We need the piece that joins one leg of a robot's stand to a concrete floor.

- Datum: the leg's centre at floor level, x pointing away from the stand's middle.
- The leg is a steel box section, 160 mm along x and 280 mm along y, with 6 mm walls. A stiffening rib, 12 mm thick, runs up its outer face and reaches x = 115.
- When the arm brakes hard, the leg pulls up with 22 kN or presses down with 32 kN. Both reverse all day.
- Fitters must reach the floor fixings from above with the leg in place.
- Indoors, dusty; people walk past and handle it bare-handed.
- Four per stand, 1,600 a year.

The foot spreads the leg's load and brings the pull to the floor, so a flat plate is enough. I laser-cut it from 20 mm S235, which welds to the leg, and paint it with the stand.

Two M20 anchors take the pull, 11 kN each. They sit at x = 110, y = ±200, about 70 mm clear of the leg's corners, so a socket fits over the nuts. If the load spreads at 45° from an anchor, bending is 3 × 11,000 / 20² = 82 MPa. A 10 mm plate would see 330 MPa and yield.

The outline follows the holes: 530 mm wide at the anchors, 440 at the back, and drawn in to a 100 mm nose at x = 300. Its corners are rounded to 10 mm. Two more 22 mm holes and one of 40 mm lie in the nose. The top and bottom edges are broken by 0.4 mm on the mill, because hands and shoes meet them.

CAD program (FreeCAD, mm):

```python
"""Pedestal foot."""

import FreeCAD as App
import Part
from FreeCAD import Vector

EDGE_BREAK = 0.4  # on cut edges that a hand meets, where the piece is too large to tumble
CLEAR = {3: 3.4, 4: 4.5, 5: 5.5, 6: 6.6, 8: 9, 10: 11, 12: 13.5, 16: 17.5, 20: 22, 24: 25}


def mirrored(half):
    """A whole outline from its half above the first axis."""
    return half + [(x, -y) for x, y in reversed(half) if y]


def slab(points, height, r):
    """A plate on the XY plane, with its upright corners rounded."""
    corners = [Vector(x, y, 0) for x, y in points]
    plate = Part.Face(Part.makePolygon(corners + corners[:1])).extrude(Vector(0, 0, height))
    upright = [e for e in plate.Edges if abs(e.CenterOfMass.z - height / 2) < 1e-3]
    return plate.makeFillet(r, upright)


def drilled(places, d, depth):
    """Through holes, from 1 over their places to 1 under the depth."""
    return [Part.makeCylinder(d / 2, depth + 2, p + Vector(0, 0, 1), Vector(0, 0, -1)) for p in places]


PLATE_T = 20
FOOT_OUTLINE = mirrored([(300, 50), (110, 265), (-110, 220)])
FOOT_R = 10
ANCHORS = [Vector(110, v, PLATE_T) for v in (-200, 200)]
FOOT_CUTS = drilled(ANCHORS + [Vector(175, v, PLATE_T) for v in (-110, 110)], CLEAR[20], PLATE_T) + drilled([Vector(220, 0, PLATE_T)], 40, PLATE_T)

part = slab(FOOT_OUTLINE, PLATE_T, FOOT_R)
rims = [e for e in part.Edges if abs(e.CenterOfMass.z - PLATE_T / 2) > 1]
part = part.makeChamfer(EDGE_BREAK, rims)
part = part.cut(FOOT_CUTS)

result = part
Part.show(result)
```
